A 1/10 radio-controlled rock crawler needs a belly part, 5,000 a year, that ties its two frame rails together, carries the transfer gear case and anchors four suspension links. Measured from the ground midway between the axles (x left, y rear, z up), the rails' webs face inward at x = ±35.8 between flanges 11.6 mm apart that reach in to x = ±31, with M3 screws at z = 100 and y = -18, -6, 6 and 18; the gear case stands at z = 78.5 on M3 screws from below at (±12.5, ±4.5), a hex key must reach its couplings at x = 0, y = ±13.35, and the links' 8 mm wide pivot balls sit at x = ±20.5, y = ±41, z = 85 on M3 screws. The laden 3.6 kg truck slides over wet rock on this part, and a jammed wheel can pull about 500 N along one link.

Sliding, carrying and tying the rails together all suit one U-shaped tray, injection moulded in PA6-GF30. The floor is 2.5 mm thick and its long lower edges are bevelled, so it rides over rock.

The cheeks are 4 mm thick because the link screws bear in them. They rise to z = 104 only near the middle, where the rail screws are. Toward the ends they stop at about 90, just above the pivots.

The cheeks alone would be too weak for the links' pull. Each ball sits 6 mm to the side of its cheek's middle, so 500 x 6 = 3,000 N mm would tilt the screw: 500 / (3 x 4) + 6 x 3,000 / (3 x 4 x 4) = 417 MPa at the hole's edge, where moist PA6-GF30 bears about 100. The nut's clamping would relieve this only until the plastic creeps. So a 3 mm ear rises from the floor on each ball's inner side, from x = ±13.4 to ±16.4 and as high as the cheek there, with the same 3.2 mm hole. It holds the screw's other end, 11.6 mm from the cheek's middle, and takes 500 x 6 / 11.6 = 259 N: 259 / (3 x 3) = 29 MPa in its hole, and 259 x 6.5 / (3 x 10.7 x 10.7 / 6) = 29 MPa in bending at its foot. The cheek keeps 241 / (3 x 4) = 20 MPa. The screws are 20 mm long, as cheek, ball, ear and a 4 mm lock nut take up 19.1.

Eight round bosses of 6.6 mm reach from the cheeks between the rail flanges to the webs. Each has a 2.4 mm hole, 9 mm deep, in which an M3 screw forms its own thread. Slides in the tool form the cheeks' outsides with these bosses, and their pins reach on through the core to form the ears' holes.

The four gear-case screws are countersunk from below so that no head catches on a rock. Two 4 mm holes let the key through.

CAD program (CadQuery, mm):

```python
"""Skid plate."""

from math import radians, tan
import cadquery as cq

SEAT_DRAFT = 0.6  # degrees: on faces that something bears on
END_PLAY = 0.15
CLEAR = {2: 2.2, 2.5: 2.7, 3: 3.2}  # clearance holes
PILOT = {2: 1.6, 2.5: 2.0, 3: 2.4}  # holes in plastic, in which the screws form their thread
RAIL_X = 37
RAIL_T = 1.2
RAIL_IN = RAIL_X - RAIL_T
RAIL_LOW = 100
LUG = 6.6
SKID_Z, SKID_TOP, SKID_T, CHEEK_X, CHEEK_T = 76, 104, 2.5, 24.5, 4
SKID_SCREWS_Y, BOX_SCREWS_Y = (-18, 6), (-6, 18)  # into the skid plate: its own screws, and those of the side boxes
BEARING_W = 4
TRANSFER_W = 8
TRANSFER_FOOT = (12.5, 4.5)
TRANSFER_END = TRANSFER_W / 2 + END_PLAY + BEARING_W
CUP_HUB = 13.2
CUP_SCREW = 8
LOWER_PIVOT = (41, 85)
BALL_L, EAR_T = 8, 3  # width of the links' pivot balls, and thickness of the ears on their inner side


def both_sides(*corners):
    """The corners of a polygon that is symmetric about v, from the corners of one side."""
    return [*corners, *[(-u, v) for u, v in corners[::-1]]]


def lean(height):
    """How far a seat's draft carries it over that height."""
    return height * tan(radians(SEAT_DRAFT))


(y, z), floor, outer, top = LOWER_PIVOT, SKID_Z + SKID_T, CHEEK_X + CHEEK_T, SKID_TOP
lugs = [(v, RAIL_LOW) for v in (*SKID_SCREWS_Y, *BOX_SCREWS_Y)]
near = CHEEK_X - BALL_L - 0.1  # the ears' faces toward the balls, at the pivots' height
far = near - EAR_T

# floor and cheeks
skid = (
    cq.Workplane("XZ")
    .polyline(both_sides(
        (outer - 3, SKID_Z),
        (outer + lean(floor + 0.5 - z), floor + 0.5),
        (outer + lean(top - z), top),
        (CHEEK_X + lean(top - z), top),
        (CHEEK_X + lean(floor - z), floor),
    ))
    .close()
    .extrude(50, both=True)
    .edges("|Y")
    .filter(lambda e: abs(e.Center().z - floor) < 0.01)
    .fillet(1.5)
)

# ears with bevelled feet, which hold the link screws' inner ends; the cheeks' outline then trims them
ears = (
    cq.Workplane("XZ", origin=(0, y, 0))
    .polyline([
        (far - 1.5, floor - 0.5),
        (near + 1.5, floor - 0.5),
        (near + lean(z - floor - 1), floor + 1),
        (near - lean(6), z + 6),
        (far + lean(6), z + 6),
        (far - lean(z - floor - 1), floor + 1),
    ])
    .close()
    .extrude(6, both=True)
    .mirror("YZ", union=True)
    .mirror("XZ", union=True)
)

# the cheeks' outline
outline = (
    cq.Workplane("YZ")
    .polyline(both_sides(
        (y + 1, SKID_Z),
        (y + 4.7, floor - 0.5),
        (y + 4.5, z + 4.5),
        (32, z + 5),
        (BOX_SCREWS_Y[1] + 5, top),
    ))
    .close()
    .extrude(40, both=True)
)
for level, r in ((z + 4.5, 3), (z + 5, 4), (top, 3)):
    outline = outline.edges("|X").filter(lambda e: abs(e.Center().z - level) < 0.01).fillet(r)

skid = skid.union(ears).intersect(outline)

# lugs for the rails, with their screw holes
bosses = (
    cq.Workplane("YZ", origin=(CHEEK_X + 1, 0, 0))
    .pushPoints(lugs)
    .circle(LUG / 2)
    .extrude(RAIL_IN - CHEEK_X - 1, taper=SEAT_DRAFT)
)
pilots = (
    cq.Workplane("YZ", origin=(RAIL_IN - 9, 0, 0))
    .pushPoints(lugs)
    .circle(PILOT[3] / 2)
    .extrude(9)
)
skid = skid.union(bosses).union(bosses.mirror("YZ")).cut(pilots).cut(pilots.mirror("YZ"))

# link screws
skid = skid.cut(
    cq.Workplane("YZ")
    .pushPoints([(-y, z), (y, z)])
    .circle(CLEAR[3] / 2)
    .extrude(outer + 1, both=True)
)

# for the key to the propeller shafts' set screws
key_y = TRANSFER_END + CUP_HUB - CUP_SCREW
skid = (
    skid.faces("<Z")
    .workplane(origin=(0, 0, SKID_Z))
    .pushPoints([(0, -key_y), (0, key_y)])
    .hole(4)
)

# for M3 countersunk heads
skid = (
    skid.faces("<Z")
    .workplane(origin=(0, 0, SKID_Z))
    .rarray(2 * TRANSFER_FOOT[0], 2 * TRANSFER_FOOT[1], 2, 2)
    .cskHole(CLEAR[3], 6.2, 90)
)

# sliding grooves
grooves = (
    cq.Workplane("XY", origin=(0, 0, SKID_Z))
    .pushPoints([(-18, 0), (18, 0)])
    .rect(3, 68)
    .extrude(0.6)
    .edges("|Z")
    .fillet(1)
)
skid = skid.cut(grooves)

result = skid
```
